Three coloured accents run from the top of a round floor robot down its side; you are designing the piece that fills one channel. It carries no load, but the robot bumps furniture all day with its skirt, at radius 115, so the accent's face must stay well behind that.

Measured from the robot's axis and the floor, the channel's bottom runs through (radius, height) (84, 55.0), (102.6, 48.8), (109.9, 41.6) and (110.5, 12), where it ends on a sill. Its flanks are 6.9 apart at height 10 and open upward by 0.6° each. Two vertical holes, 2.6 across, pass through the channel's bottom at radii 88 and 98; the faces under them lie at heights 50.6 and 47.2, with free room below. Nothing may show from outside that holds the piece, and it must not rattle. Indoor use. We need 600,000 a year.

The piece has to follow two bends and show no fixing, so I mould it in coloured ABS with its pegs in one. It is 1.5 mm thick, which puts its face at radius 111.4 to 112 on the side, 3 mm behind the skirt.

It is 0.3 narrower than the channel and has the same 0.6° flanks, so the gap stays 0.15 a side from top to bottom. It stops 0.2 above the sill. At the inner end I leave 0.6 for the stub of the gate, which then needs no trimming flush.

Two pegs, 2.4 across, drop through the holes. They are moulded with plain ends 3.4 long; heat then spreads these into heads 5 across and 1.6 high under the channel, which pull the top of the strip down and keep that from rattling. They don't hold the side: beyond the outer peg some 45 mm of strip hangs free, and its foot gives 1 mm for about 0.15 N, so a side moulded to the channel's own line could tap on its bottom at every bump. I therefore mould the side leaning in, so that the free foot stands 0.5 further in than the channel lets it; the channel then springs it back and keeps it pressed on with about 0.07 N, some 20 times the side's own weight. That lean leaves the side only 0.1° of its 1.1° draft, too little to leave the mould unscuffed. So the mould opens upward along a line that leans 0.5° outward, which gives the side 0.6° again. The pegs stay upright like their holes, but have 1.1° of draft, of which that line leaves at least 0.6° all round; they are 2.5 across where they meet the strip, which still clears the holes. The drawn shape shows the heads formed and the side free. A shallow dimple, 3.4 across and 0.3 deep, marks the face over each peg. Without it a peg, being 2.5 thick under a 1.5 wall, would draw a sink mark into the face that shows where the strip is held.

The part in OpenSCAD (millimetres):

```openscad
// Strip.

$fn = 96;

DRAFT = 0.6;
PLAY = 0.2;
PEG_D = 2.4;
STAKE_D = 5;  // the head that is heat-staked from a peg's free end
STAKE_H = 1.6;
CROWN = [84, 57.2];
RIM = [115, 10];
CHANNEL_W = 6.9;
STRIP_T = 1.5;
SILL_Z = 12;
STRIP_FACE = [[CROWN.x, 56.6], [103.4, 50.1], [111.4, 42.2], [112, RIM.y]];
STRIP_PEGS = [[88, 50.6], [98, 47.2]];  // radius, and height of the staked head
STRIP_END_GAP = 0.6;  // at the inner end, where the stub of its gate stands
FOOT_SPRING = 0.5;  // the free foot stands so much further in, and the channel springs it back
MOULD_LEAN = 0.5;  // degrees outward, of the line along which the mould opens upward
PEG_DRAFT = DRAFT + MOULD_LEAN;  // keeps the upright pegs' draft along that line
DIMPLE_D = 3.4;
DIMPLE_DEPTH = 0.3;
BUTTON_TOP = 61;

// A round peg with its staked head, whose upper face is at height face; the peg grows by its draft toward top.
module peg(face, top) {
    rotate_extrude()
        polygon([
            [0, face - STAKE_H],
            [STAKE_D / 2 - STAKE_H, face - STAKE_H],
            [STAKE_D / 2, face],
            [PEG_D / 2, face],
            [PEG_D / 2 + (top - face) * tan(PEG_DRAFT), top],
            [0, top]
        ]);
}

// A shallow round hollow in the face z = 0.
module dimple() {
    radius = (pow(DIMPLE_D, 2) / 4 + pow(DIMPLE_DEPTH, 2)) / (2 * DIMPLE_DEPTH);
    translate([0, 0, radius - DIMPLE_DEPTH])
        sphere(radius);
}

function normal(a, b) = [b.y - a.y, a.x - b.x] / norm(b - a);

// A line of [radius, height], running outward and down, moved toward the inside by that depth.
function inward(line, depth) =
    let (
        last = len(line) - 1,
        n = [for (i = [0 : last - 1]) normal(line[i], line[i + 1])]
    )
    [
        line[0] + [0, depth / n[0].y],
        for (i = [1 : last - 1])
            line[i] + depth * (n[i - 1] + n[i]) / (1 + n[i - 1] * n[i]),
        line[last] + [depth / n[last - 1].x, 0]
    ];

// The point where the last stretch of a line of [radius, height] reaches that height.
function ending(line, height) =
    let (a = line[len(line) - 2], b = line[len(line) - 1])
    [a.x + (b.x - a.x) * (height - a.y) / (b.y - a.y), height];

CHANNEL_FLOOR = inward(STRIP_FACE, STRIP_T);

// A radial band of that outline; it is so wide at the rim, and its flanks have draft.
module band(outline, width) {
    top = BUTTON_TOP + 5;
    grow = (top - RIM.y) * tan(DRAFT);
    intersection() {
        rotate([90, 0, 0])
            linear_extrude(2 * width, center = true)
                polygon(outline);
        rotate([90, 0, 90])
            linear_extrude(4 * RIM.x, center = true)
                polygon([
                    [-width / 2, RIM.y],
                    [width / 2, RIM.y],
                    [width / 2 + grow, top],
                    [-width / 2 - grow, top]
                ]);
    }
}

STRIP_SLOPE = (STRIP_FACE[0].y - STRIP_FACE[1].y) / (STRIP_FACE[1].x - STRIP_FACE[0].x);

function strip_height(radius) = STRIP_FACE[0].y - STRIP_SLOPE * (radius - CROWN.x);

module strip() {
    foot = [for (line = [STRIP_FACE, CHANNEL_FLOOR])
        ending(line, SILL_Z + PLAY) - [FOOT_SPRING, 0]];
    head = [for (line = [STRIP_FACE, CHANNEL_FLOOR])
        line[0] + STRIP_END_GAP * [1, -STRIP_SLOPE]];

    difference() {
        union() {
            band([
                head[0], STRIP_FACE[1], STRIP_FACE[2], foot[0],
                foot[1], CHANNEL_FLOOR[2], CHANNEL_FLOOR[1], head[1]
            ], CHANNEL_W - 0.3);
            for (p = STRIP_PEGS)
                translate([p[0], 0, 0])
                    peg(p[1], strip_height(p[0]) - 1);
        }
        // they hide the pegs' sink marks
        for (p = STRIP_PEGS)
            translate([p[0], 0, strip_height(p[0])])
                rotate([0, atan(STRIP_SLOPE), 0])
                    dimple();
    }
}

strip();
```
